We need the lower cover for the sides and rear of a warehouse robot. A separate front cover meets it at y −343. Datum: the robot's centre, on the floor; y runs astern.

- Eight supports end at a height of 125, with M5 threads. Yours are at (±328, −300), (±328, 140) and (±200, 402).
- A rubber safety edge below, 696 wide and reaching y 466, stops the robot when it is pressed, so it must be touched before the cover. Its top is at 29.
- Tyres and guards reach x ±317 and stand taller than the cover. It must slide off astern past them.
- Moving hooks, 10 wide, pass up at x ±253 and reach y 383.
- Behind the rear wall, centred at a height of 66: a charging plate 108 wide at x 0, and at x ±120 a socket and a T-handle 40 wide, used by hand.

It gets kicked. Racks leave 850 mm between their legs. 300 a year.

At 300 a year a shell this size suits vacuum forming: 3 mm ABS, which takes knocks, trimmed on a router and painted. The sheet must be about 4.5 mm, as forming stretches it to one and a half times its area. It is formed as a tub, and the walls lean out by 2.5 mm from top to foot so that it leaves the tool.

The foot is 702 wide and reaches y 469, so it passes easily between rack legs. It ends at a height of 30, just above the rubber.

The cover shields a safety edge only 696 wide: its foot stands 3 mm outside the rubber and its stiff upper rim 0.5 mm, so an upright leg or wall meets the cover and does not press the edge. The edge's designer is therefore asked to make it 15 mm deeper, 726 wide and reaching y 481, so that it stands 12 mm outside the foot. It still passes between rack legs, and the cover still slides off above it. The charging dock must reach in over the edge without pressing it. With the shallower edge the robot must not run in this cover.

At the top a ledge turns inward, rests on the six supports and stiffens the wall. Its opening is 640 wide and keeps that width right up to the front joint, so the cover slides astern past the wheels with 3 mm on each side. Two round notches of 36 clear the hooks.

Three windows 40 high are cut in the rear with a disc cutter. At the upper edge, where the leaning wall makes them narrowest, the middle one is about 119 clear for the charging plate, and the outer ones about 63, for the fingers that turn the handle. That grip is to be tried.

CAD program (FreeCAD, mm):

```python
"""Skirt. Both sides and the rear in one piece, which draws off astern."""

import math

import FreeCAD as App
import Part
from FreeCAD import Vector

THICK = 10
CLEAR = {3: 3.4, 4: 4.5, 5: 5.5, 6: 6.6, 8: 9}
BOW_Y, WALL = 200, 3
SKIRT_W, SKIRT_R, SKIRT_CORNER, SKIRT_Z, SKIRT_TOP = 700, 668, 50, 30, 128
SKIRT_ROWS = [(1, SKIRT_Z, 0), (-1.5, SKIRT_TOP, 7), (-12, SKIRT_TOP, 0)]
SKIRT_OPENING, SKIRT_SEAM = (640, 625, 30), 0.6
SKIRT_JOINT_Y = -343  # the front cover is formed by itself, and meets the sides where its corners end
SLOTTER_D = 63
SLOTTER_DEPTH = 6
PORT_SWEEP = 4.2
PORT_Z = 46
PORT_H = 40
SERVICE_TURN, SERVICE_SWEEP, HOOK_NOTCH_D = 10.5, 1.8, 36  # a hand's window to each side of the charging plate
STOP_BAR_Y = 378
SPACERS = [(side * x, y) for x, y in ((200, -402), (328, -300), (328, 140), (200, 402)) for side in (1, -1)]
ARM_X = 253
UP = Vector(0, 0, 1)


def skirt_radius(z):
    (foot, z0, _), (ledge, z1, _) = SKIRT_ROWS[:2]
    return SKIRT_R + foot + (ledge - foot) * (z - z0) / (z1 - z0)


def plan_corner(width, bow, corner):
    """The centre of a plan's rounded corner, and the angle in degrees that the corner turns through."""
    x = width / 2 - corner
    reach = math.sqrt((bow - corner) ** 2 - x ** 2)
    return x, reach - BOW_Y, math.degrees(math.atan2(reach, x))


def plan(width, bow, corner):
    """The robot's ground plan: straight sides and bowed ends."""
    x, y, turn = plan_corner(width, bow, corner)
    half = width / 2
    return Part.Face(Part.Wire([
        Part.makeLine(Vector(half, -y, 0), Vector(half, y, 0)),
        Part.makeCircle(corner, Vector(x, y, 0), UP, 0, turn),
        Part.makeCircle(bow, Vector(0, -BOW_Y, 0), UP, turn, 180 - turn),
        Part.makeCircle(corner, Vector(-x, y, 0), UP, 180 - turn, 180),
        Part.makeLine(Vector(-half, y, 0), Vector(-half, -y, 0)),
        Part.makeCircle(corner, Vector(-x, -y, 0), UP, 180, 180 + turn),
        Part.makeCircle(bow, Vector(0, BOW_Y, 0), UP, 180 + turn, 360 - turn),
        Part.makeCircle(corner, Vector(x, -y, 0), UP, 360 - turn, 360),
    ]))


def skirt_section():
    """The formed wall and the start of its ledge, in the XZ plane, with the plan's edge at x = 0."""
    (foot, z0, _), (ledge, z1, radius), (inner, top, _) = SKIRT_ROWS
    lean = math.atan2(foot - ledge, z1 - z0)
    z = z1 - radius
    x = foot - (z - z0) * math.tan(lean) - radius / math.cos(lean)

    def bend(r):
        return [Vector(x + r * math.cos(a), 0, z + r * math.sin(a))
                for a in (lean, (lean + math.pi / 2) / 2, math.pi / 2)]

    outside, inside = bend(radius), bend(radius - WALL)
    toe = Vector(foot, 0, z0)
    heel = Vector(foot - WALL / math.cos(lean), 0, z0)
    return Part.Face(Part.Wire([
        Part.makeLine(toe, outside[0]),
        Part.Arc(*outside).toShape(),
        Part.makeLine(outside[2], Vector(inner, 0, top)),
        Part.makeLine(Vector(inner, 0, top), Vector(inner, 0, top - WALL)),
        Part.makeLine(Vector(inner, 0, top - WALL), inside[2]),
        Part.Arc(*inside).toShape(),
        Part.makeLine(inside[0], heel),
        Part.makeLine(heel, toe),
    ]))


def skirt_walls():
    """The section carried along the sides and round the corners and the rear."""
    section = skirt_section()
    x, y, turn = plan_corner(SKIRT_W, SKIRT_R, SKIRT_CORNER)

    def bent(cx, cy, radius, start, sweep):
        centre = Vector(cx, cy, 0)
        face = section.translated(centre + Vector(radius, 0, 0))
        face.rotate(centre, UP, start)
        return face.revolve(centre, UP, sweep)

    side = section.translated(Vector(SKIRT_W / 2, -y, 0)).extrude(Vector(0, 2 * y, 0))
    other_side = side.copy()
    other_side.rotate(Vector(0, 0, 0), UP, 180)
    return [
        side,
        other_side,
        bent(x, -y, SKIRT_CORNER, -turn, turn),
        bent(x, y, SKIRT_CORNER, 0, turn),
        bent(0, -BOW_Y, SKIRT_R, turn, 180 - 2 * turn),
        bent(-x, y, SKIRT_CORNER, 180 - turn, turn),
        bent(-x, -y, SKIRT_CORNER, 180, turn),
    ]


def skirt_ledge():
    """The ledge inside the formed walls, with a notch for each rocker's hook. The sides keep their width up to the joint, so that they draw off past the wheels."""
    inner = SKIRT_ROWS[-1][0]
    ledge = plan(SKIRT_W + 2 * inner, SKIRT_R + inner, SKIRT_CORNER + inner)
    ledge.translate(Vector(0, 0, SKIRT_TOP - WALL))
    ledge = ledge.extrude(Vector(0, 0, WALL))

    z, depth = SKIRT_TOP - 2 * WALL, 3 * WALL
    opening = plan(*SKIRT_OPENING)
    opening.translate(Vector(0, 0, z))
    ledge = ledge.cut(opening.extrude(Vector(0, 0, depth)))
    width = SKIRT_OPENING[0]
    ledge = ledge.cut(Part.makeBox(width, 100, depth, Vector(-width / 2, SKIRT_JOINT_Y + 35 - 50, z)))
    for side in (1, -1):
        ledge = ledge.cut(Part.makeCylinder(HOOK_NOTCH_D / 2, depth, Vector(side * ARM_X, STOP_BAR_Y - THICK / 2, z)))
    for x, y in SPACERS:
        ledge = ledge.cut(Part.makeCylinder(CLEAR[6] / 2, depth, Vector(x, y, z)))
    return ledge


def port(turn, half_sweep, d=SLOTTER_D, depth=SLOTTER_DEPTH):
    """A window as the disc cutter leaves it, its centre following the bowed rear; turn 0 is straight astern."""
    centre = Vector(0, -BOW_Y, PORT_Z)
    reach = skirt_radius(PORT_Z) + d / 2 - depth
    start, end = 90 + turn - half_sweep, 90 + turn + half_sweep
    first, last = (centre + Vector(reach * math.cos(math.radians(a)), reach * math.sin(math.radians(a)), 0)
                   for a in (start, end))
    slot = Part.Face(Part.Wire([
        Part.makeCircle(reach + d / 2, centre, UP, start, end),
        Part.makeCircle(d / 2, last, UP, end, end + 180),
        Part.makeCircle(reach - d / 2, centre, UP, start, end),
        Part.makeCircle(d / 2, first, UP, start + 180, start + 360),
    ]))
    return slot.extrude(Vector(0, 0, PORT_H))


skirt = skirt_ledge().multiFuse(skirt_walls())

# only what lies astern of the joint
joint = SKIRT_JOINT_Y + SKIRT_SEAM / 2
skirt = skirt.cut(Part.makeBox(800, 400, 200, Vector(-400, joint - 400, 0))).removeSplitter()

# windows of the service socket, the charging plate and the brakes' handle
for k in (-1, 0, 1):
    skirt = skirt.cut(port(k * SERVICE_TURN, SERVICE_SWEEP if k else PORT_SWEEP))

result = skirt
Part.show(result)
```
